This axle carries a robot's front wheel and lets a separate 8 mm shaft turn inside it. Distances are from the robot's middle. A belt pulley sits at 46.5 to 59.5, bearings of 15 mm bore at 59.5 to 64.5 and 76.5 to 83.5, a seal sleeve up to 88.8, and the wheel's hub at 90 to 96.5. Pulley and hub have 15 mm bores with two flats 14 mm apart, and each is held endways by a 15 x 1 circlip. The inner shaft needs an 8 x 10 x 8 bronze bush near the wheel and an 8 x 12 x 3 lip seal against water from outside. In a fall the wheel puts 1600 N on the axle at 85; the drive brings up to 2 N m. Build 1,000 a year.

I turn the axle from 7075 bar, 54.4 mm long. A collar of 18 mm, only 1.2 mm wide, fills the space between sleeve and hub and locates both. The journal is 15 mm to js6 for the pressed inner rings. Flats 13.92 mm apart at both ends drive pulley and hub without keys.

Inside, a 9.5 mm bore clears the shaft. It narrows to 8.5 mm at 85, which gives the bush a stop at 86.7. The seal sits outside the bush, at 95.2, so that it can be changed from the wheel's end.

The bending moment where the hub begins is 1600 N x 5 mm = 8 N m. With the bush's bore and the flats taken off, that makes about 31 MPa. The wall is thinnest beside the seal, 0.95 mm at the flats, but only the hub's last 1.3 mm lies over it.

The part in CadQuery (millimetres):

```python
"""Front axle."""

import math
import cadquery as cq

WHEEL_X = 85
HUB_Z = (5, 11.5)
FIT = 0.04
RING_PLAY = 0.01
AXLE_D, AXLE_FLATS, AXLE_PLAY, COLLAR_D, COLLAR_X = 15, 14, 0.08, 18, 88.8
JOURNAL_D = AXLE_D + 0.005  # near the top of its band, js6
INNER_BEARING_X = 59.5
HUB_SEAT, HUB_FACE, FLAT_END = WHEEL_X + HUB_Z[0], WHEEL_X + HUB_Z[1], INNER_BEARING_X + 0.2
CLIP_SLOT = 1.1
CLIP_GROOVE_D = 14.3
FRONT_AXLE_ENDS, FRONT_BORE, NECK_BORE, NECK_X = (44.3, 98.7), 9.5, 8.5, 85
BUSH_D = 10
BUSH_X = 86.7
FLIPPER_SEAL_D = 12
FLIPPER_SEAL_X = 95.2
PULLEY_X = 46.5


def turned(*profile):
    """A body of revolution about z through (diameter, z) points."""
    points = [(d / 2, z) for d, z in profile]
    return cq.Workplane("XZ").polyline(points).close().revolve(360, (0, 0, 0), (0, 1, 0))


def drilled(d, z, depth):
    """A blind hole from z up, with its drill point."""
    return turned((0, z), (d, z), (d, z + depth), (0, z + depth + d / 2 / math.tan(math.radians(70))))


def two_flats(flats, z0, z1):
    """What is milled off a shaft between z0 and z1."""
    return (
        cq.Workplane("XY", origin=(0, 0, z0))
        .pushPoints([(0, flats / 2 + 2), (0, -flats / 2 - 2)])
        .rect(20, 4)
        .extrude(z1 - z0)
    )


def clip_groove(z):
    return turned((CLIP_GROOVE_D, z), (COLLAR_D, z), (COLLAR_D, z + CLIP_SLOT), (CLIP_GROOVE_D, z + CLIP_SLOT))


def axle_middle(end):
    """From the pulley's seat over the journal and the collar to the wheel's end."""
    return [(AXLE_D - FIT, INNER_BEARING_X - 0.3), (JOURNAL_D, INNER_BEARING_X), (JOURNAL_D, COLLAR_X), (COLLAR_D, COLLAR_X), (COLLAR_D, HUB_SEAT),
            (AXLE_D - FIT, HUB_SEAT), (AXLE_D - FIT, end - 0.4), (AXLE_D - FIT - 0.8, end)]


FRONT_AXLE_SKIN = [(AXLE_D - FIT - 0.8, FRONT_AXLE_ENDS[0]), (AXLE_D - FIT, FRONT_AXLE_ENDS[0] + 0.4), *axle_middle(FRONT_AXLE_ENDS[1])]
FRONT_AXLE_GROOVES = (PULLEY_X - CLIP_SLOT, HUB_FACE)
FRONT_SEATS = [(FLIPPER_SEAL_D + 0.5, FRONT_AXLE_ENDS[1]), (FLIPPER_SEAL_D + RING_PLAY, FRONT_AXLE_ENDS[1] - 0.5), (FLIPPER_SEAL_D + RING_PLAY, FLIPPER_SEAL_X), (BUSH_D + 0.6, FLIPPER_SEAL_X),
               (BUSH_D + RING_PLAY, FLIPPER_SEAL_X - 0.5), (BUSH_D + RING_PLAY, BUSH_X), (NECK_BORE, BUSH_X)]  # for the seal, and the bush behind it

x0, x1 = FRONT_AXLE_ENDS
axle = turned((0, x0), *FRONT_AXLE_SKIN, *FRONT_SEATS, (NECK_BORE, NECK_X), (0, NECK_X))
axle = axle.cut(drilled(FRONT_BORE, x0, NECK_X - x0))
for x in FRONT_AXLE_GROOVES:
    axle = axle.cut(clip_groove(x))
for z0, z1 in ((x0, FLAT_END), (HUB_SEAT, x1)):
    axle = axle.cut(two_flats(AXLE_FLATS - AXLE_PLAY, z0, z1))

result = axle
```
